In each of the arm's three big joints an air hose ends in a small swivel that must sit exactly on the joint's axis, above the circuit board. Design its holder: three per arm, 900 a year.

Take the axis as (0, 0). The swivel's neck is 9 in diameter with two flats 7 apart, parallel to x, and suits a holder 2 thick. A lug on the swivel takes an M3 screw at (-8, 0). The hose comes up the axis to a union nut under the holder, and leaves along +x from a second nut above it. Two hexagon standoffs with M4 threads, 12 above the board, stand at (38.2, 38.2) and (38.2, -38.2). A 2 mm bus lead rises past the holder at (4.4, 4.6) and must not touch it. It then crosses over the holder, 20 above the board, to its plug at (-15, 17). A second bus lead runs at the same height from its plug at (-1.5, 20) towards +x. The only load is the drag of the hose as the joint turns. The board has to come out for service.

A flat fork does it, laser-cut from 2 mm galvanised sheet. Its hub has a slot 7.2 wide, open towards +x. The swivel slides in from the side, the flats stop it turning, and one M3 screw in a tapped hole at (-8, 0) keeps it there. Nothing needs threading through a closed hole.

Two arms, 7 wide, run to the standoffs and end in eyes with 4.5 holes. They don't take the straight way. The hub stops at x = 3.2, and the arms first swing outwards, so that the bus lead can rise in front of the hub. It clears the hub by only 0.2, and the holder can shift by 0.25 on its screws, so it has to be tied about 1 further out, at (5.2, 5.4).

Both bus leads cross above the upper arm, so they are unplugged first. With two screws out and the hose undone at both nuts, the holder then lifts off with its swivel and clears the way to the board. Hose drag is far too small to bend the sheet. The part is tumbled after cutting, because a soft hose and thin leads lie close to its edges.

The part in CadQuery (millimetres):

```python
"""Large hose bridge."""

from math import atan2, cos, degrees, dist, radians, sin
import cadquery as cq

SHEET = 2
HOSE_BRIDGE = {45: [(-2, 7), (11, 17), (13, 27)], 315: [(-2, -7), (11, -17), (13, -27)]}
FORK_GAP, FORK_PLAY, FORK_HUB, BRIDGE_ARM = 7, 0.2, (-13, 3.2, 8), 7  # the fork in its hub takes the flats of the swivel's neck
SWIVEL_LUG = (-8, 0)
SWIVEL_TAP = 3
TORQUE_D = 9  # here the diameter of the swivel's neck
PCD, SCREW, CLEAR = 108, 4, 4.5


def oblong(x0, y0, x1, y1, k):
    return (
        cq.Workplane("XY")
        .box(x1 - x0, y1 - y0, SHEET, centered=False)
        .translate((x0, y0, 0))
        .edges("|Z")
        .fillet(k)
    )


def arm(a, b):
    return (
        cq.Workplane("XY")
        .center((a[0] + b[0]) / 2, (a[1] + b[1]) / 2)
        .slot2D(dist(a, b) + BRIDGE_ARM, BRIDGE_ARM, degrees(atan2(b[1] - a[1], b[0] - a[0])))
        .extrude(SHEET)
    )


def bridge_feet():
    return [(PCD / 2 * cos(radians(angle)), PCD / 2 * sin(radians(angle))) for angle in HOSE_BRIDGE]


def make_hose_bridge():
    (heel, tip, half), feet, gap = FORK_HUB, bridge_feet(), FORK_GAP + FORK_PLAY
    bridge = oblong(heel, -half, tip, half, 2)
    for line, foot in zip(HOSE_BRIDGE.values(), feet):
        for a, b in zip(line, [*line[1:], foot]):
            bridge = bridge.union(arm(a, b))
    bridge = bridge.cut(oblong(-TORQUE_D / 2 - 0.3, -gap / 2, 2 * tip, gap / 2, 1))
    bridge = bridge.union(cq.Workplane("XY").pushPoints(feet).circle(SCREW + 1).extrude(SHEET))
    bridge = bridge.cut(cq.Workplane("XY").pushPoints(feet).circle(CLEAR / 2).extrude(SHEET))
    return bridge.cut(cq.Workplane("XY").pushPoints([SWIVEL_LUG]).circle(SWIVEL_TAP / 2).extrude(SHEET))


result = make_hose_bridge()
```
